A rover's computer gives off 6 W, and this part leads it up into the aluminium deck. The chip is 24 x 24 mm, and its top lies 7.2 mm below a flat 40 x 24 mm seat on the deck, centred over it. A soft thermal pad of 22 x 22 x 1.5 mm goes on the chip and should end up squeezed to about 1.2 mm. Two M3 screws come down through the seat, 15 mm to either side of the centre, and reach 6 mm below it. Six a year, in dry air.

Of the 7.2 mm between seat and chip, the squeezed pad takes 1.2, so the block is 6 mm thick. It is milled from 6061, which keeps both faces flat and parallel: any tilt would come out of the pad's 0.3 mm of squeeze.

Its outline repeats the seat, 40 x 24 mm with 3 mm corners, so the whole seat takes heat. The heat enters through the pad's 22 x 22 mm and widens on its way up. Even if it didn't widen, the block itself would cost only 0.006 / (167 × 0.000484) × 6 = 0.45 K. The pad, at 3 W/m K, costs about 5 K, so copper would gain nothing worth its weight.

Both M3 threads go right through and use all 6 mm that the screws reach. At 15 mm from the centre they stay 2.5 mm clear of the pad's edge, so no screw end touches pad or chip. Tumbling takes off the burrs that would hold the faces apart.

The part in build123d (millimetres):

```python
"""Heat spreader."""

from build123d import *

SPREADER, SPREADER_SCREW = (40, 24, 6), 15  # heat path from the computer
DOWN = (Align.CENTER, Align.CENTER, Align.MAX)


def lying(points, z, way=1):
    """Places on the level z, for holes that go in from above (1) or from below (-1)."""
    return [Location((x, y, z), (0 if way > 0 else 180, 0, 0)) for x, y in points]


def bore(places, d, depth):
    with Locations(*places):
        Cylinder(d / 2, depth, align=DOWN, mode=Mode.SUBTRACT)


def plate_outline(length, width, radius, at=(0, 0)):
    with BuildSketch() as outline:
        with Locations(at):
            RectangleRounded(length, width, radius)
    return outline.sketch


with BuildPart() as spreader:
    extrude(plate_outline(*SPREADER[:2], 3), SPREADER[2])
    bore(lying([(s * SPREADER_SCREW, 0) for s in (-1, 1)], SPREADER[2]), 3, SPREADER[2])

result = spreader.part
```
